- A seal in the front wall of a small removable water tank. It has two duties: to seal round a fixed nipple when the tank is home, and to be the seat of a sprung shut-off when the tank is out.
- Datum: the tank's front face. The wall is 2 mm thick, with an 8 mm hole.
- With the tank home, another wall faces it at 0.77 mm.
- The nipple enters on the axis and ends 7.1 mm inside the datum. It is 3.8 to 3.9 mm thick, with a tip of 2.8 mm, and may arrive 0.5 mm off centre.
- The shut-off's flat head, 6.6 mm across, closes at 4.5 mm inside the datum with about 1 N.
- Water head: up to 45 mm. The tank goes in and out daily.
- It must stay in its hole without other parts.
- 50,000 a year.

Both seals and the fixing can be one piece if it is soft, so it is pressed in silicone, which stays elastic in water.

In the wall it measures 8.6 mm, 0.3 mm a side over the hole. A 9.4 mm bead inside and an 11 mm flange outside lock it in place. The flange is 0.7 mm thick, to fit the 0.77 mm in front of the tank. The bead is an undercut, but silicone strips out of the mould.

The bore is 3.2 mm and stretches about 0.6 mm over the nipple. Its mouth flares to 4.6 mm, so the 2.8 mm tip finds it even 0.5 mm off centre.

The inner end is a flat ring from 3.2 to 6.4 mm in diameter, 4.5 mm inside the datum. The shut-off's head covers it fully.

CAD program (CadQuery, mm):

```python
"""Tank valve."""

import cadquery as cq

THIN = 2.0
VALVE_D = 8
VALVE_L = 4.5
SEAL_SQUEEZE = 0.3  # a side, over the hole in the tank's wall

r = VALVE_D / 2
# The profile (r, z) turned about z.
valve = (
    cq.Workplane("XZ")
    .polyline([
        (2.3, -0.7),
        (r + 1.5, -0.7),
        (r + 1.5, 0),
        (r + SEAL_SQUEEZE, 0),
        (r + SEAL_SQUEEZE, THIN),
        (r + 0.7, 2.5),
        (r - 0.8, VALVE_L),
        (1.6, VALVE_L),
        (1.6, 1),
    ])
    .close()
    .revolve(360, (0, 0, 0), (0, 1, 0))
)

result = valve
```
